Design the lid of a 500 mL filter funnel. It keeps dust out while air and sample enter through Luer connections.

Cup, measured down from its rim:
- 90 mm outside; bore 85.6 mm at the rim, narrowing 2.5° a side, with a 0.5 mm lead-in;
- the sample may stand as high as 11 mm below the rim.

Requirements:
- Seal in the bore with a soft 79 × 3 mm silicone O-ring, 40 Shore A.
- Three female Luer slip connections to ISO 80369-7 (4.29 mm mouth, 6% taper). One carries an air filter, 29 mm across; the other two need room for fingers beside it. Silicone caps, tethered round the ports, push over those not in use.
- Lift off by hand from one side with less than 15 N; above that the cup tips.
- At most 130 mm across.
- Splashes of sample, no metal; 121 °C steam, off the cup.
- 5,000 a year.

The lid carries little load and is autoclaved off the cup, so medical polypropylene will do. It is injection moulded, with pins for the Luer tapers and two slides for the O-ring groove.

A 90 mm flange, 2.7 mm thick, stops on the rim. The skirt reaches 9.5 mm down and stays above the sample. Its groove is 4 mm wide and centred 5 mm below the rim, with a floor 79.9 mm across. That stretches the ring about 1% and squeezes it about 12% in the bore. The ring fills some two thirds of the groove. Above it an 85.1 mm land centres the lid with about 0.1 mm a side, so the squeeze stays even.

The ports are 12.5 mm high on a 25 mm radius, 43 mm apart, which leaves room beside the filter. Two tabs, 28 mm wide, reach 10.5 mm past the rim. Lifted there, the lid should free at about 13 N. That is close to the limit and has to be tested.

CAD program (CadQuery, mm):

```python
"""Lid."""

import cadquery as cq

DRAFT = 0.2  # a side, over the depth of the skirt
PLAY = 0.1
LEAD_IN = 0.5
ROOT = 0.4  # fillet in inside corners
RIM_R = 45
LID_T, TAB_R, TAB_W, TAB_CORNER = 2.7, 55.5, 28, 7
SKIRT_R, SKIRT_PILOT_R, SKIRT_IN_R, SKIRT_H = 42, 42.55, 38.6, 9.5
ORING_R = 39.95
GROOVE_DEPTH = 5
GROOVE_W = 4
PORT_CIRCLE_R, VENT_ANGLE, PORTS = 25, 90, 3
PORT_H, PORT_TOP_R, PORT_R = 12.5, 3.2, 3.55  # slip ports, slim enough for a Luer lock collar to pass
LUER_MOUTH_D = 4.29
LUER_TAPER = 0.06


def profile(*corners):
    """A sketch for XZ through corners (r, z) or (r, z, fillet radius)."""
    points = [c[:2] for c in corners]
    outline = cq.Sketch().polygon(points + points[:1])
    for r, z, radius in (c for c in corners if len(c) == 3):
        outline = outline.reset().vertices(cq.selectors.NearestToPointSelector((r, z, 0))).fillet(radius)
    return outline.reset()


def turned(*corners):
    """The profile through corners, revolved about Z."""
    return cq.Workplane("XZ").placeSketch(profile(*corners)).revolve(360, (0, 0, 0), (0, 1, 0))


def at_ports(shape):
    """Copies of shape at the vent port first, then the left and the right port."""
    return (
        cq.Workplane()
        .polarArray(PORT_CIRCLE_R, VENT_ANGLE, 360, PORTS, rotate=False)
        .eachpoint(lambda loc: shape.moved(loc))
    )


upper, lower = GROOVE_W / 2 - GROOVE_DEPTH, -GROOVE_W / 2 - GROOVE_DEPTH
top = LID_T + PORT_H
port = turned((0, LID_T), (PORT_R, LID_T), (PORT_TOP_R, top, 0.4), (0, top))
# Luer female
luer = cq.Solid.makeCone((LUER_MOUTH_D - LUER_TAPER * top) / 2, LUER_MOUTH_D / 2, top)

plate = (
    cq.Workplane()
    .circle(TAB_R)
    .extrude(LID_T)
    .intersect(cq.Workplane().rect(3 * TAB_R, TAB_W).extrude(LID_T))
    .edges("|Z")
    .filter(lambda e: abs(e.Center().y) > 1)
    .fillet(TAB_CORNER)
    .union(cq.Workplane().circle(RIM_R).extrude(LID_T))
    .faces(">Z")
    .edges()
    .fillet(1)
)
skirt = turned(
    (0, PLAY), (0, 0), (SKIRT_IN_R - DRAFT, 0, 1), (SKIRT_IN_R, -SKIRT_H, 0.5),
    (SKIRT_R - LEAD_IN, -SKIRT_H), (SKIRT_R, lower - 1), (SKIRT_R, lower - PLAY),
    (ORING_R, lower, ROOT), (ORING_R, upper, ROOT), (SKIRT_PILOT_R, upper + PLAY), (SKIRT_PILOT_R, PLAY),
)

result = plate.union(skirt).union(at_ports(port.val())).cut(at_ports(luer))
```
